Two of these parts form the lower fork of an air cylinder that balances a lifting arm. The cylinder pulls upward on them with up to 10 kN, shared equally, and the pull varies with every pick.

All positions are from the pin's axis, which is level.
- Pin: 30 mm, steel, through both parts.
- Inner faces: 30 mm each side of the centre plane. A 40 mm sleeve bears on them inside and 62 mm caps outside.
- Bearing housing: an upright steel barrel, 150 mm across, its axis 190 mm away.
- Foot round that barrel: a plate whose top is 31 mm below the pin's axis and whose rim is 95 mm from the barrel's axis.
- Cylinder: its square flange reaches 80 mm each side of the pin, with its underside 45 mm above it, and rocks up to 4°.

We need 48 a year.

The job is to carry 5 kN a plate across the gap to the barrel. A 10 mm plate of S355, laser-cut and welded both to the barrel and to the foot below, does this without any bending of sheet. The pin's bore is finished in line through both plates once they are welded, because welding would pull two finished holes apart.

The eye has a 32 mm radius, so 17 mm of metal surrounds the pin and the 62 mm cap is fully backed. From there the top edge stays level until 90 mm out, 13 mm below the cylinder's flange; at 4° the flange's edge drops only 5.6 mm. Beyond that it climbs to 60 mm at the barrel for a longer seam.

The section at the knee is the weak one: 5 kN x 90 mm on a height of 63 mm gives 68 MPa. The straight lower edge stands on the foot for about its last 20 mm.

The model, in CadQuery:

```python
"""Cylinder lug. About the cylinder's lower pin; it stands on the foot and against the housing. Drawn lying flat: the pin's axis is z, y is up and x runs toward the housing."""

import math
import cadquery as cq

FLOOR_T = 15
COLUMN_L = 1710
FLANGE_T = 15
STUB_L = 90
PAD_T = 20
SLEW_FLANGE = 20
SLEW_BARREL = 150
DISC_T = 7
DISC_GAP = 22
FOOT_T = 15
CLEVIS_X, CLEVIS_Z, CLEVIS_R, CLEVIS_KNEE, CLEVIS_RISE = -190, 1960, 32, 90, 60
LINK_W = 60
TAIL_T = 10
EYE_PIN_D = 30
FLANGE_Z = FLOOR_T + COLUMN_L + FLANGE_T
SLEW_Z = FLANGE_Z + FLANGE_T + STUB_L + PAD_T
SLEW_DISC_Z = SLEW_Z + SLEW_FLANGE + DISC_T
FOOT_TOP = DISC_GAP + FOOT_T


root = -CLEVIS_X - math.sqrt((SLEW_BARREL / 2) ** 2 - (LINK_W / 2) ** 2)
sole = SLEW_DISC_Z + FOOT_TOP - CLEVIS_Z
web = (
    cq.Workplane("XY")
    .polyline([(0, sole), (root, sole), (root, CLEVIS_RISE), (CLEVIS_KNEE, CLEVIS_R), (0, CLEVIS_R)])
    .close()
    .extrude(TAIL_T)
)
lug = (
    cq.Workplane("XY")
    .circle(CLEVIS_R)
    .extrude(TAIL_T)
    .union(web)
    .cut(cq.Workplane("XY").circle(EYE_PIN_D / 2).extrude(TAIL_T))
)

result = lug
```
